Vacuum wall of a hand-turned feedthrough. A magnetic field passes through it from a knob outside to a rotor inside. Distances run back from the sealing face.

- Port: CF16, ISO 3669, copper gasket 21.25 x 16 x 2.
- Front rotor bearing: outside 13, width 3.5, front face at 2.5, kept in by a spiral ring 0.45 thick, 13.6 outside.
- Rear rotor bearing: outside 9, from 72.5 to 75, with a 1.6 mm spring space behind it.
- Rotor: Ø11.6, from 41.5 to 71.9.
- Knob bearings outside: bore 15 from 44 to 49; bore 12 from 74.5 to 78.5.
- Knob's inner tube: bore 13.4, from 49.4 to 74.2. Knob's floor at 79.2.
- Fixed collar: bores 16 and 15, stepping at 39.5; M3 set screw at 37.5, in line with a bolt hole.
- Loads: 1 bar outside, 190 N sideways at the rear knob bearing.
- 1e-9 mbar inside, baked at 250 °C.
- 300 a year.

The field needs a non-magnetic wall and the vacuum a clean, weldless one, so flange, neck and can are turned from one bar of 316L.

Between the Ø11.6 rotor and the 13.4 tube there is 0.9 mm a side. I split it into a 0.5 wall and two 0.2 running gaps. The side load bends the wall where it meets the thicker bearing seat: 190 × 27.5 / 59 = 89 MPa, about half of yield.

The wall is cut last, with a centre in the closed end to steady it. The front bearing seat has 0.01 clearance and the rear pocket 0.02, so that both bearings slide in. A short cone leads from the Ø11.98 stub up to Ø13, to guide the knob's tube on. The outer flank of the knife edge runs out in a trough at Ø19.85, which gives its turning tool room. A shallow flat on the neck takes the set screw.

The part in FreeCAD (millimetres):

```python
"""Body. The sealing face is at Z = 80 and looks up: a distance d back from it is at Z = 80 - d."""

import FreeCAD as App
import Part
from FreeCAD import Vector
from math import radians, tan

EDGE, LEAD = 0.3, 0.2
M3 = 3
SLIP = 0.02  # sliding fits
END_PLAY = 0.1
CORNER = 0.15
SNUG = 0.01
FACE_Z, FLANGE_D, FLANGE_T = 80, 34, 7.5
BOLTS, BOLT_D, BOLT_CIRCLE, BOLT_ANGLE = 6, 4.4, 27, 30
RECESS_D, RECESS_Z = 21.4, FACE_Z - 1.2
KNIFE_D, KNIFE_Z, KNIFE_ANGLE = 18.3, FACE_Z - 0.65, 20
FLANK_D = 19.85  # the flank runs out in a trough as wide as the tool that turns it
FLANK_Z = KNIFE_Z - (FLANK_D - KNIFE_D) / 2 * tan(radians(KNIFE_ANGLE))
KNIFE_FOOT_D = KNIFE_D - 2 * (KNIFE_Z - RECESS_Z) * tan(radians(KNIFE_ANGLE))
LEAK_W, LEAK_DEPTH = 1.5, 0.8
COLLAR_Z = 40
COLLAR_H = 5
SET_Z = COLLAR_Z + COLLAR_H / 2
SET_R = 7.7
FRONT_BEARING, FRONT_Z = (6, 13, 3.5, 2, 12), 74
REAR_BEARING, REAR_Z = (4, 9, 2.5, 1.3, 9), 5  # 618/4
THIMBLE_BEARING, THIMBLE_BEARING_Z = (15, 24, 5), 31  # 6802
CAP_BEARING = (12, 18, 4)
FRONT_SEAT, POCKET_D = FRONT_BEARING[1] + SNUG, REAR_BEARING[1] + SLIP
WAVE_GAP = 1.6
BORE_RING, RING_T, RING_GROOVE_W = (11.8, 13.6), 0.45, 0.5  # over the front bearing's outer ring
RING_Z = FRONT_Z + FRONT_BEARING[2]
RING_GROOVE_Z, FRONT_SEAT_Z = RING_Z + RING_T - RING_GROOVE_W, FRONT_Z - END_PLAY
NECK_D, NECK_Z = 16, COLLAR_Z + 0.5
CAN_D = 13
CAN_BORE = 12
FLOOR_Z = 7.6
END_Z = 1.1
SEAT_D, STUB_D = THIMBLE_BEARING[0] - SLIP, CAP_BEARING[0] - SLIP
STUB_Z, CAN_Z = 5.8, 6.8  # between them a cone leads the knob's inner tube onto the can
POCKET_Z, POCKET_MOUTH, MOUTH_POINT, CENTRE_D = REAR_Z - WAVE_GAP, 9.8, 118, 1.8


def point_length(d, angle):
    return d / 2 / tan(radians(angle / 2))


def outline(*corners):
    """Half section through (diameter, z) corners, to revolve about Z."""
    points = [Vector(d / 2, 0, z) for d, z in corners]
    return Part.Face(Part.makePolygon(points + points[:1]))


def stepped(start, *steps):
    """Half section of (diameter, to z) steps."""
    corners = [(0, start)]
    for d, z in steps:
        corners += [(d, corners[-1][1]), (d, z)]
    return outline(*corners, (0, corners[-1][1]))


def centre_hole(z):
    return outline((0, z), (CENTRE_D, z), (0, z + point_length(CENTRE_D, 60)))


def revolve(half):
    return half.revolve(Vector(0, 0, 0), Vector(0, 0, 1), 360)


def rims(piece, *circles):
    """The round edges at these (diameter, z)."""
    return [e for e in piece.Edges if isinstance(e.Curve, Part.Circle) and any(
        abs(2 * e.Curve.Radius - d) < 1e-3 and (e.Curve.Center - Vector(0, 0, z)).Length < 1e-3
        for d, z in circles)]


back, neck = FACE_Z - FLANGE_T, NECK_D - SLIP
body = revolve(outline((0, END_Z), (STUB_D, END_Z), (STUB_D, STUB_Z), (CAN_D, CAN_Z), (0, CAN_Z)))
body = body.fuse(revolve(stepped(CAN_Z, (CAN_D, THIMBLE_BEARING_Z), (SEAT_D, NECK_Z), (neck, back),
                                 (FLANGE_D, FACE_Z)))).removeSplitter()
body = body.cut(revolve(stepped(POCKET_Z, (POCKET_D, FLOOR_Z), (CAN_BORE, FRONT_SEAT_Z), (FRONT_SEAT, RING_GROOVE_Z),
                                (BORE_RING[1], RING_Z + RING_T), (FRONT_SEAT, FACE_Z))))
body = body.cut(revolve(outline((0, RECESS_Z), (KNIFE_FOOT_D, RECESS_Z), (KNIFE_D, KNIFE_Z), (FLANK_D, FLANK_Z),
                                (FLANK_D, RECESS_Z), (RECESS_D, RECESS_Z), (RECESS_D, FACE_Z), (0, FACE_Z))))
body = body.cut(revolve(outline((0, FLOOR_Z), (POCKET_MOUTH, FLOOR_Z),
                                (0, FLOOR_Z - point_length(POCKET_MOUTH, MOUTH_POINT)))))
body = body.cut(revolve(centre_hole(END_Z))).removeSplitter()
body = body.makeChamfer(EDGE, rims(body, (FLANGE_D, FACE_Z), (FLANGE_D, back), (SEAT_D, THIMBLE_BEARING_Z),
                                   (STUB_D, END_Z)))
body = body.makeChamfer(LEAD, rims(body, (FRONT_SEAT, RECESS_Z)))
body = body.makeChamfer(CORNER, rims(body, (neck, NECK_Z)))

bolt = Part.makeCylinder(BOLT_D / 2, FLANGE_T, Vector(BOLT_CIRCLE / 2, 0, back))
for i in range(BOLTS):
    body = body.cut(bolt.rotated(Vector(0, 0, 0), Vector(0, 0, 1), BOLT_ANGLE + i * 360 / BOLTS))

leak_z = FACE_Z - LEAK_DEPTH
leak = Part.makeBox(FLANGE_D + 1, LEAK_W, LEAK_DEPTH, Vector(-(FLANGE_D + 1) / 2, -LEAK_W / 2, leak_z))
leak = leak.cut(Part.makeCylinder(FLANK_D / 2, LEAK_DEPTH, Vector(0, 0, leak_z)))
body = body.cut(leak)

body = body.cut(Part.makeBox(NECK_D, NECK_D, M3, Vector(-NECK_D / 2, SET_R, SET_Z - M3 / 2)))

result = body.removeSplitter()
Part.show(result)
```
